In a valve actuator, two microswitches that carry 230 V are stacked under two that carry control-room signals, and this part lies between the pairs so that bare tags of the two circuits are at least 8 mm apart through air. Two M2 screws, 9.5 mm apart, hold the stack: after the four switches they have 4.4 mm left for this part and for their thread in the base. From the midpoint between the screws, the tags stand at -8, 0.8 and 8 mm along the row, are 0.5 mm thick, reach 9.3 mm to the rear and come within 1.6 mm of the joint between the pairs, while cams pass 13 mm in front; the yearly need is 3,000.

Without a barrier the tags of the two circuits would be 3.2 mm apart. A thin sheet that stands out past them makes the air path go round its edge.

The sheet is 25 × 21 mm and reaches 13.5 mm to the rear, 4.2 mm past the tags, and about as far past them at the sides. The shortest way round is then 2 × √(4.2² + 1.6²) + 0.5 = 9.5 mm. In front it ends at 7.5 mm, well clear of the cams.

The 3 mm holes are easy to thread over the M2 screws. They let the sheet shift by 0.5 mm, which still leaves 8.6 mm of air. Twisted as far as the holes allow, it would leave only 7.9 mm, so it is squared up with the switches before the screws are tightened.

I choose flame-retardant polycarbonate because it lies against live switches. At 0.5 mm it is cut with a steel-rule die in one stroke, and leaves the screws 3.9 mm of thread, almost twice their diameter.

CAD program (CadQuery, mm):

```python
"""Switch barrier. Between the mains switches and the signal switches: 9.5 of air from tag to tag."""

import cadquery as cq

BARRIER_T = 0.5
SWITCH_HOLES = [(-4.75, 0), (4.75, 0)]

barrier = (
    cq.Workplane("XY")
    .center(0, -3)
    .rect(25, 21)
    .extrude(BARRIER_T)
    .edges("|Z")
    .fillet(2)
    .faces(">Z")
    .workplane(origin=(0, 0, 0))
    .pushPoints(SWITCH_HOLES)
    .hole(3)
)

result = barrier
```
